Every cable and fitting of a small underwater vehicle enters through its stern closure. Design that closure.

- It closes a flange with an 84 mm bore. The flange holds an 89 x 2.5 mm face O-ring and eight M3 threads on a 110 mm circle, at 18 and 65 degrees above and below the horizontal on both sides.
- Frame plates stand 113 mm apart beside it.
- Twelve M10 x 1 bulkhead fittings, each sealed by a 10 x 1.5 mm O-ring under its head. Heads are up to 18.5 mm across; the nuts inside are 14 mm across flats and sit in the flange's bore.
- A socket must fit over each nut.
- Water pressure 0.5 MPa, fresh or salt.
- 300 a year.

Twelve fittings have to fit an 84 mm circle. Nine ports lie on a 33 mm radius, which puts the nuts' corners at 41.1 mm, just inside the flange's bore. Three more lie on 12.5 mm. The closest centres are then 21.6 mm apart, leaving 3 mm between the largest heads.

The disc is turned from 6061-T6 and is 6 mm thick over the opening. As a simply supported plate it sees 1.24 x 0.5 x (42/6)² = 30 MPa. Allowing for the metal lost to the inner ports and their seats, that is about 65 MPa, well below yield.

Each port has a seat 14 mm across and 1.15 mm deep, which squeezes its O-ring by 23 %. A 1 mm pilot centres the cap in the flange. Flats 112.6 mm apart clear the frame, and anodising protects the seats.

The model, in OpenSCAD:

```openscad
// Rear cap. Twelve ports, each with a seat for its O-ring; z = 0 is the outer face, and the vehicle's top lies toward -y

$fn = 96;
eps = 0.01;

RIM_D = 119;
RIM_FLATS = 112.6;
RIM_PCD = 110;
RIM_ANGLES = [18, 65];
FLANGE_BORE = 84;
CAP_T = 5;
CAP_PILOT = 1;
PORT_D = 10.2;  // for M10 x 1 bulkhead fittings and O-rings 10 x 1.5
PORT_SEAT_D = 14;
PORT_SEAT = 1.15;
PORT_R = 33;
PORT_INNER_R = 12.5;
CLEAR_3 = 3.4;
SIDES = [1, -1];

function polar(r, angle) = [r * cos(angle), r * sin(angle)];

RIM_HOLES = [for (angle = RIM_ANGLES, a = SIDES, b = SIDES)
    let (p = polar(RIM_PCD / 2, angle)) [a * p.x, b * p.y]];

// radius, and angle from the top, toward +x; the switch has the lowest heads beside it
PORTS = [
    [PORT_R, 0],            // switch
    [PORT_R, 40],           // spare
    [PORT_R, -40],          // depth
    [PORT_R, 80],           // lamp 1
    [PORT_R, -80],          // lamp 2
    [PORT_R, 120],          // stern 1
    [PORT_R, -120],         // stern 2
    [PORT_R, 160],          // lift 1
    [PORT_R, -160],         // lift 2
    [PORT_INNER_R, 60],     // charge
    [PORT_INNER_R, -60],    // relief
    [PORT_INNER_R, 180],    // tether
];
CAP_PORTS = [for (port = PORTS) polar(port[0], port[1] - 90)];

r = RIM_D / 2;
pilot = FLANGE_BORE / 2 - 0.1;
back = -CAP_T - CAP_PILOT;

// The cap's round rim, with a flat for each frame plate.
module blank() {
    intersection() {
        rotate_extrude($fn = 288)
            polygon([
                [0, 0], [r - 0.6, 0], [r, -0.6], [r, -CAP_T],
                [pilot, -CAP_T], [pilot, back + 0.5], [pilot - 0.5, back], [0, back]
            ]);
        translate([-RIM_FLATS / 2, -RIM_D / 2 - 1, back - 1])
            cube([RIM_FLATS, RIM_D + 2, 2 - back]);
    }
}

module through_hole(d) {
    translate([0, 0, back - eps])
        cylinder(d = d, h = -back + 2 * eps);
}

module port() {
    through_hole(PORT_D);
    translate([0, 0, -PORT_SEAT])
        cylinder(d = PORT_SEAT_D, h = PORT_SEAT + eps);
}

module cap() {
    difference() {
        blank();
        for (p = RIM_HOLES)
            translate(p) through_hole(CLEAR_3);
        for (p = CAP_PORTS)
            translate(p) port();
    }
}

cap();
```
